The forearm's end of a robot elbow, ten a year. It encloses greased bevel gears and carries their motor. From the pin: z along the forearm, y along the pin, x to the inside of the bend.

- Fork: 64 across, slot 30 wide with floor corners of 9 mm radius, floor 36 from the pin, cheeks ending 25 beyond it; bend 0 to 110°.
- Gear wheel: 37.3 across, inserted from −y, on a 20 mm axle in bushes of 22. A cap 40 across and 3.2 thick closes that side.
- Gear shield: printed, 37.8 across, y = −10.8 to 0.15, glued into the gear room from −y before the cap. It shuts the cable's notch, hole and window off from the gears.
- Pinion: 20.7 across, on z. Needle bearing 24 across from z = 21 to 41, ball bearing 24 across to 47.
- Motor flange: 42.4 across, 2.5 thick, at z = 47; three M2.5 screws on a 37 mm circle.
- Forearm tube: 45.94 across, z = 50 to 60, glued, with a 3 mm dowel at z = 55.
- A 3 mm cable with a 6 mm plug passes from slot to motor.
- Peak 14.4 N m; tooth force 1,060 N.

Pinion bearings, motor and tube all sit on the forearm's axis. I turn those seats in 6061-T6 bar, 53 mm across, then mill the rest.

Up to z = 44 the piece is a tongue 28 wide, with 1 mm free on each side in the fork. Its end has a 25 mm radius, which leaves 11 to the slot's floor for the cable. The gear room is 38 across and open toward −y, so 6 mm of wall remains round the end, or 5 beside the cap, except where the cable's notch goes through.

On the inside of the bend the tongue is cut back to x = 19.5 from z = 20 up. At full width, a point at z = 35 would lie 36.9 below the pin at 110°, inside the floor. Left sharp, the cut's two long edges would still run 0.05 mm into the slot's rounded corners at 110°. They are broken by 0.5 mm, which leaves 0.2 free.

The cable has a 6.5 mm hole beside the bearings. A window lets its straight plug out sideways, and a notch holds the slack. All three open into the gear room, and the shield closes them.

Beyond the motor's seat, a 46 mm socket leaves 3.5 mm of collar for the dowel.

The part in CadQuery (millimetres):

```python
"""Elbow knuckle."""

import math
import cadquery as cq

SNUG = 0.01  # on a ball bearing's seats
EDGE = 0.4  # lead-in and edge break on turned pieces
ARM_D = 64
COLLAR_D = 53
TONGUE = 28
ELBOW_TOP, ELBOW_STEP, ELBOW_SEAM, ELBOW_RELIEF = 25, 44, 60, 19.5
RELIEF_BREAK = 0.5  # off the relief's long edges, which would touch the rounded corners of the fork's slot
GEAR_ROOM_D = 38
GEAR_ROOM_Y = 11.4
PINION_ROOM_D = 21.4
PINION_ROOM_Z = 15
KNUCKLE_CAP_D, KNUCKLE_CAP_T = 40, 3.2
CAP_EDGE = 0.3
LEDGE_GAP, LEDGE_GAP_ANGLE = (6, 4), 16  # the cap's ledge is opened over the pinion's room: width and depth of the cut, and its angle to each side
LEDGE_GAP_R = (KNUCKLE_CAP_D - LEDGE_GAP[0]) / 2 - 0.1  # the cutter keeps just off the bored seat
BUSH_D = 22
NEEDLE_BEARING, NEEDLE_Z, PINION_BEARING = (16, 24, 20), 21, (12, 24, 6)  # NK 16/20 takes the tooth force, a 6901 behind it the thrust
MOTOR_SEAT, MOTOR_SEAT_D = NEEDLE_Z + NEEDLE_BEARING[2] + PINION_BEARING[2], 42.5
FLANGE_T, FLANGE_PCD, FLANGE_ANGLES = 2.5, 37, (30, 150, 210)
FLANGE_TAP = (2.5, 0.45, 6.5)  # diameter, pitch, depth of thread
CABLE_R, CABLE_ANGLE, CABLE_NOTCH = 17.1, -25, (-2, -5.5, 6, 11.5)  # the notch: centre of its round end in x, middle in y, top in z, width
CABLE_HOLE = 6.5
PLUG_WINDOW_Z = 20
FOREARM_SPIGOT_D = 46
FOREARM_PIN = (3, 5)
FOREARM_PIN_Z = 55


def polar(r, angle):
    return r * math.cos(math.radians(angle)), r * math.sin(math.radians(angle))


CABLE_AT = polar(CABLE_R, CABLE_ANGLE)
CAP_FACE = KNUCKLE_CAP_T - TONGUE / 2

half = COLLAR_D / 2
bearing_r = (PINION_BEARING[1] - SNUG) / 2
flange_top = MOTOR_SEAT + FLANGE_T

# The turned blank, as (radius, z) points
piece = (
    cq.Workplane("XZ")
    .polyline([
        (0, -ELBOW_TOP),
        (half - EDGE, -ELBOW_TOP),
        (half, -ELBOW_TOP + EDGE),
        (half, ELBOW_SEAM - EDGE),
        (half - EDGE, ELBOW_SEAM),
        (FOREARM_SPIGOT_D / 2 + EDGE, ELBOW_SEAM),
        (FOREARM_SPIGOT_D / 2, ELBOW_SEAM - EDGE),
        (FOREARM_SPIGOT_D / 2, flange_top),
        (MOTOR_SEAT_D / 2 + EDGE, flange_top),
        (MOTOR_SEAT_D / 2, flange_top - EDGE),
        (MOTOR_SEAT_D / 2, MOTOR_SEAT),
        (bearing_r + EDGE, MOTOR_SEAT),
        (bearing_r, MOTOR_SEAT - EDGE),
        (bearing_r, NEEDLE_Z),
        (PINION_ROOM_D / 2 + EDGE, NEEDLE_Z),
        (PINION_ROOM_D / 2, NEEDLE_Z - EDGE),
        (PINION_ROOM_D / 2, PINION_ROOM_Z),
        (0, PINION_ROOM_Z),
    ])
    .close()
    .revolve(360, (0, 0, 0), (0, 1, 0))
)

# The tongue's two flats
flats = (
    cq.Workplane("XY", origin=(0, 0, -ELBOW_TOP))
    .rarray(1, TONGUE + ARM_D, 1, 2)
    .rect(2 * ARM_D, ARM_D)
    .extrude(ELBOW_TOP + ELBOW_STEP)
)
piece = piece.cut(flats)

# Its end: round all over, within the outline round two circles
end_r, step_r = ELBOW_TOP - 0.01, ELBOW_TOP + ELBOW_STEP / 4
lean = math.degrees(math.asin((step_r - end_r) / ELBOW_STEP))
low_x, low_z = polar(end_r, -lean)
high_x, high_z = polar(step_r, -lean)
high_z += ELBOW_STEP
outline = (
    cq.Workplane("XZ")
    .moveTo(low_x, low_z)
    .lineTo(high_x, high_z)
    .threePointArc((0, ELBOW_STEP + step_r), (-high_x, high_z))
    .lineTo(-low_x, low_z)
    .threePointArc((0, -end_r), (low_x, low_z))
    .close()
    .extrude(TONGUE, both=True)
)
piece = piece.intersect(outline)

relief_z = GEAR_ROOM_D / 2 + 1
relief_plane = cq.Workplane("XY", origin=(ELBOW_RELIEF, 0, relief_z))
piece = piece.cut(
    relief_plane.box(half, 2 * TONGUE, ELBOW_STEP - relief_z, centered=(False, True, False))
)
# Its two long edges are broken: a square on its corner takes 45 degrees off each
piece = piece.cut(
    cq.Workplane("XY", origin=(ELBOW_RELIEF, 0, relief_z))
    .pushPoints([(0, -TONGUE / 2), (0, TONGUE / 2)])
    .polygon(4, 2 * RELIEF_BREAK)
    .extrude(ELBOW_STEP - relief_z)
)

# A notch on the inner side of the bend holds the cable's slack
notch = (
    cq.Workplane("XY", origin=(0, 0, CABLE_NOTCH[2]))
    .center(CABLE_NOTCH[0] + half, CABLE_NOTCH[1])
    .slot2D(2 * half + CABLE_NOTCH[3], CABLE_NOTCH[3])
    .extrude(-(ELBOW_TOP + CABLE_NOTCH[2]))
)
piece = piece.cut(notch)

# The plug's window: from the cable hole's axis outward, on the inner side of the bend
window_w = CABLE_HOLE + 0.5
plug_window = (
    cq.Workplane("YZ", origin=(CABLE_AT[0], 0, 0))
    .center(CABLE_AT[1], (CABLE_NOTCH[2] + PLUG_WINDOW_Z) / 2 - 1)
    .slot2D(PLUG_WINDOW_Z - CABLE_NOTCH[2] + 2 + window_w, window_w, 90)
    .extrude(ARM_D / 2)
)
piece = piece.cut(plug_window)

# The cap's seat, the gear's room and the bush's hole, bored in line along y
gear_bore = (
    cq.Workplane("XY")
    .polyline([
        (0, -TONGUE / 2 - 0.5),
        (KNUCKLE_CAP_D / 2 + CAP_EDGE, -TONGUE / 2 - 0.5),
        (KNUCKLE_CAP_D / 2 + CAP_EDGE, -TONGUE / 2),
        (KNUCKLE_CAP_D / 2, -TONGUE / 2 + CAP_EDGE),
        (KNUCKLE_CAP_D / 2, CAP_FACE),
        (GEAR_ROOM_D / 2, CAP_FACE),
        (GEAR_ROOM_D / 2, GEAR_ROOM_Y),
        (BUSH_D / 2 + EDGE, GEAR_ROOM_Y),
        (BUSH_D / 2, GEAR_ROOM_Y + EDGE),
        (BUSH_D / 2, TONGUE / 2 + 1),
        (0, TONGUE / 2 + 1),
    ])
    .close()
    .revolve(360, (0, 0, 0), (0, 1, 0))
)
piece = piece.cut(gear_bore)

# The flange's tapped holes, with the drill's point
tap_d, pitch, thread = FLANGE_TAP
core = tap_d - pitch
deep = thread + 2.5 * pitch
tapped = (
    cq.Workplane("XZ")
    .polyline([
        (0, 0.5),
        (tap_d / 2, 0.5),
        (tap_d / 2, -thread),
        (core / 2, -thread),
        (core / 2, -deep),
        (0, -deep - 0.3 * core),
    ])
    .close()
    .revolve(360, (0, 0, 0), (0, 1, 0))
)
for angle in FLANGE_ANGLES:
    piece = piece.cut(tapped.translate((*polar(FLANGE_PCD / 2, angle), MOTOR_SEAT)))

# The cable's hole, down into the notch
cable_hole = (
    cq.Workplane("XY", origin=(*CABLE_AT, MOTOR_SEAT))
    .circle(CABLE_HOLE / 2)
    .extrude(-(MOTOR_SEAT - CABLE_NOTCH[2] + 1))
)
piece = piece.cut(cable_hole)

# The forearm pin's reamed hole with a lead-in
pin_r = FOREARM_PIN[0] / 2
pin_depth = (COLLAR_D - FOREARM_SPIGOT_D) / 2 + 1
pin_hole = (
    cq.Workplane("XY", origin=(0, -COLLAR_D / 2, FOREARM_PIN_Z))
    .polyline([
        (0, -0.5),
        (pin_r + EDGE, -0.5),
        (pin_r + EDGE, 0),
        (pin_r, EDGE),
        (pin_r, pin_depth),
        (0, pin_depth),
    ])
    .close()
    .revolve(360, (0, 0, 0), (0, 1, 0))
)
piece = piece.cut(pin_hole)

# In the floor of the cap's seat, where the pinion's room passes just under it
wide, deep = LEDGE_GAP
gap_in, gap_out = LEDGE_GAP_R - wide / 2, LEDGE_GAP_R + wide / 2
right, left = 90 - LEDGE_GAP_ANGLE, 90 + LEDGE_GAP_ANGLE
ledge_gap = (
    cq.Workplane("XZ", origin=(0, CAP_FACE, 0))
    .moveTo(*polar(gap_out, right))
    .threePointArc((0, gap_out), polar(gap_out, left))
    .tangentArcPoint(polar(gap_in, left), relative=False)
    .threePointArc((0, gap_in), polar(gap_in, right))
    .tangentArcPoint(polar(gap_out, right), relative=False)
    .close()
    .extrude(-deep)
)
piece = piece.cut(ledge_gap)

result = piece
```
